- In a robot's wrist joint, wires run along the axis through a motor shaft that turns at 3,030 rpm. This part shields them, and carries an encoder ring that must turn with the joint's output.
- Datum: outer face of the output flange, z = 0, in mm.
- Flange: bore 12, from z 0 to 6.5, with a flat floor round it at 6.5.
- Motor shaft: bore 13.5, from z 6.9 to 86.7; never to be touched.
- Encoder ring: bore 12, from z 87.8, with an inner lip that needs a stop at z 90.7. A set screw holds it at z 89.3.
- A rubber bush for a 10 mm hole lines the mouth at z = 0.
- Wires: a bundle of 3.1, twisting a full turn either way.
- Load: the light encoder ring only. Yearly need: 6,000.

Three diameters leave little room: 10 mm for the bush, 12 for flange and encoder, 13.5 for the spinning shaft. Drawn aluminium tube of 12.7 mm with a 10 mm bore fits between them, and only its ends are turned. It clears the shaft by 0.4 mm all round, so no bearing or lubricant is needed near the encoder.

The front end is 12.05 mm, a press fit of 0.05 mm in the flange. The tube's own 12.7 mm forms the shoulder, which lands on the flange's floor at 6.5 mm and sets the length and squareness of the free end.

At the rear the tube tapers to 11.95 mm, so that the encoder ring slides on by hand and comes off for service. It ends at 90.7 mm, where the ring's lip stops. The walls there are about 1 mm, enough for a part that carries no torque.

The model, in build123d:

```python
"""Small cable tube. The flange's outer face, the brief's z = 0, lies at z = -54 here; z points the same way."""

import math
from types import SimpleNamespace
from build123d import *

PLAY = 0.05  # pilots, on the diameter
CLOSE = 0.015  # what centres the rear plate, and the bearings' outer rings (H6/h5), on the diameter
TIGHT = 0.05  # turned press fits, on the diameter
WASHER = {3: (3.2, 7, 0.5), 4: (4.3, 9, 0.8), 5: (5.3, 10, 1)}  # ISO 7089
SEAM_GAP = 6  # spanner gap between a housing and the part on its output
SEAM_RECESS = 6  # the output flange lies this deep in that part
BRANCH_UNDER = 0.8  # a branch is this much slimmer than its barrel
WEB = 6  # between gear and motor
BEARING_W = 7  # 6806 and 6804
FLANGE_HUB = 3
PILOT = 1  # of the output flange in the toothed ring
PLATE = 8.5
PLATE_SPIGOT = 3
PROUD = 0.1  # of the rear bearing over its plate, so that the retainer clamps it
CORD = 1
STANDOFF = 22
LID_POSTS = {"Long": 18, "Short": 10}
BOARD = 1.6
STAR_AT = 6.3
STAR = 1.52
LINING = 0.8
BACKING = 0.46
SHIM = 1  # under the clutch spring; chosen from 0.5 to 1.5 when the slip torque is tried on the bench
DRIVE_FLAT = 0.8  # two flats on the shaft turn the pressure washers, and take the encoder's set screw
SHAFT_TOP = 15.2
MAGNET_TOP = 20
MAGNET_LIP = 0.8
READ_INSET = 3
LARGE = SimpleNamespace(
    name="Large", d=116, wall=3.5, out=68, branch=66, rim=35, top=65, crown=6.5, corner=13,
    screw=4, seam_places=12, seam_circle=98, seam_screw=14, twist=12, lug=6.8, branch_thread=14.5,
    post_r=49, posts={45: "Long", 135: "Short", 225: "Short", 315: "Long"},
    # hat-type strain wave gear, size 25
    gear=25, gear_d=110, gear_long=34, gear_ring=22, brim=3.3, gear_circle=102, gear_screws=12, gear_screw=30,
    race=90, teeth=63, spline_d=85, spline_w=10, pilot=67, out_circle=77, out_screws=16, out_screw=20,
    # frameless motor, shaft and cable tube
    stator=85, stack=23, coil_end=5.5, coil_rim=2.2, gap_d=63, rotor_bore=51,
    journal=30, bearing=42, cam_bore=27, bore=23.5, seal=(29, 38, 4), nose_seal=(26, 34, 4), wave=(35, 41.6, 0.5), wave_high=2, spigot=87,
    tube=22.225, tube_bore=19, tube_seat=21, ring_seat=22,
    # brake, encoders and wire ways
    clip=(28.6, 1.5, 3.5, 5), lining=42, clutch=(31, 38, 0.46, 3), clutch_rate=27, clutch_force=135, lobes=4, disc=56, magnet=34,
    pin=5, pin_head=10, pin_bush=8, pin_r=35, pin_angle=90, spring=dict(wire=0.5, outer=9.3, active_coils=2.5, free_length=9.3),
    lead_r=40, lead_angle=270, board_hole=16, bundle=3.9, neck=11, window=(40, -16, 42), ear=0.42,
    # mouths of the drive board's sockets (x, y, facing)
    centre_plug=(-28, 0, 0), edge_plug=(21, 20, 0), motor_plug=(23.5, -28.8, 270),
)
SMALL = SimpleNamespace(
    name="Small", d=75, wall=3, out=48, branch=46.65, rim=23, top=58, crown=0, corner=12,
    screw=3, seam_places=10, seam_circle=60, seam_screw=12, twist=14, lug=6.5, branch_thread=7,
    post_r=30, posts={60: "Short", 180: "Short", 300: "Short"},
    # hat-type strain wave gear, size 14
    gear=14, gear_d=70, gear_long=23.5, gear_ring=16.5, brim=2.4, gear_circle=64, gear_screws=8, gear_screw=22,
    race=54, teeth=35.6, spline_d=50, spline_w=6, pilot=38, out_circle=44, out_screws=8, out_screw=16,
    # frameless motor, shaft and cable tube
    stator=50, stack=14, coil_end=4, coil_rim=1.6, gap_d=35, rotor_bore=26,
    journal=20, bearing=32, cam_bore=17, bore=13.5, seal=(19, 27, 4), nose_seal=(16, 22, 3), wave=(26.4, 31.6, 0.4), wave_high=1.2, spigot=53,
    tube=12.7, tube_bore=10, tube_seat=12, ring_seat=12,
    # brake, encoders and wire ways
    clip=(19, 1.2, 2.6, 4), lining=28, clutch=(21, 26, 0.25, 4), clutch_rate=7.4, clutch_force=38, lobes=3, disc=36, magnet=25,
    pin=4, pin_head=9, pin_bush=7, pin_r=22, pin_angle=210, spring=dict(wire=0.45, outer=8.3, active_coils=2.5, free_length=9.5),
    lead_r=24.5, lead_angle=240, board_hole=15.2, bundle=3.1, neck=5.2, window=(28, -11, 27), ear=0.62,
    # mouths of the drive board's sockets (x, y, facing)
    centre_plug=(-16.2, 7.9, -30), edge_plug=(7, 15.5, 0), motor_plug=(-0.5, -14, 180),
)
for j in (LARGE, SMALL):  # stations along the axis
    j.r = j.d / 2
    j.end = SEAM_GAP - j.out
    j.face = -j.out - SEAM_RECESS
    j.hub = FLANGE_HUB - j.out
    j.seat = j.hub + j.gear_long
    j.web = j.seat + WEB
    j.floor = j.seat + 1
    j.front = j.floor + j.wave_high
    j.boss = j.front + BEARING_W - 1
    j.seal_at = j.seat - 1
    j.seal_mouth = j.seal_at - j.seal[2]
    j.stack_at = j.web + 1.5 + j.coil_end
    j.rear = j.stack_at + j.stack + j.coil_end + 1
    j.sleeve = j.rear + PLATE_SPIGOT
    j.plate = j.rear + PLATE
    j.back = j.plate + PROUD - BEARING_W
    j.board = j.plate + STANDOFF
    j.bosses = {angle: j.board + BOARD + LID_POSTS[post] for angle, post in j.posts.items()}
    j.plate_r = j.post_r + 3.3
    j.flat = j.stator / 2 + 0.5
    j.seal_floor = j.hub + PILOT - j.nose_seal[2] - 0.5
    j.cam_at = j.hub + 2
    j.clips = (j.plate + PROUD, j.plate + STAR_AT + STAR + LINING + BACKING)
    j.clutch_at = j.clips[0] + j.clip[1] + SHIM
    j.clutch_high = j.plate + STAR_AT - LINING - BACKING - j.clutch_at
    j.read_r = j.disc / 2 - READ_INSET
    j.shaft_flats = j.journal - 2 * DRIVE_FLAT
    j.brim_ring, j.pilot_ring = j.race + 2, j.pilot - 2 * CORD  # bores of the O-rings
    j.seam_angles = [k * 360 / j.seam_places for k in range(j.seam_places) if k % (j.seam_places // 2)]
    j.seam_thread = j.seam_screw - SEAM_RECESS + 1
    j.spot = j.r - BRANCH_UNDER / 2 - 0.15  # flat under the alignment screw
    j.bearing_seat = j.bearing + CLOSE
    j.keyhole = WASHER[j.screw][1] + 0.5


def chamfered(profile):
    """Corners (r, z) of a profile, in which (r, z, c) stands for a chamfer of c."""
    out = []
    for k, (r, z, *size) in enumerate(profile):
        for other in (profile[k - 1], profile[(k + 1) % len(profile)]) if size else ():
            part = size[0] / math.dist((r, z), other[:2])
            out.append((r + (other[0] - r) * part, z + (other[1] - z) * part))
        if not size:
            out.append((r, z))
    return out


def section(profile, rounds=(), radius=1):
    """The half section of a round piece, with the corners in rounds filleted."""
    corners = chamfered(profile)
    if sum(a[0] * b[1] - b[0] * a[1] for a, b in zip(corners, corners[1:] + corners[:1])) < 0:
        corners.reverse()
    with BuildSketch(Plane.XZ) as sketch:
        Polygon(*corners, align=None)
        if rounds:
            fillet([v for v in sketch.vertices() if any(math.dist((v.X, v.Y), p) < 1e-4 for p in rounds)], radius)
    return sketch.sketch


def cable_tube_profile(j):
    """It stands on its shoulder in the output flange, clear of the motor shaft all along, and carries the encoder ring."""
    seat, ring, step, top = (j.tube_seat + TIGHT) / 2, (j.ring_seat - PLAY) / 2, j.plate + SHAFT_TOP, j.plate + MAGNET_TOP - MAGNET_LIP
    return [(j.tube_bore / 2, j.face, 0.3), (seat, j.face, 0.3), (seat, j.seal_floor), (j.tube / 2, j.seal_floor), (j.tube / 2, step - 1),
            (ring, step), (ring, top, 0.3), (j.tube_bore / 2, top, 0.2)]


profile = cable_tube_profile(SMALL)

with BuildPart() as piece:
    revolve(section(profile), Axis.Z)

result = piece.part
```
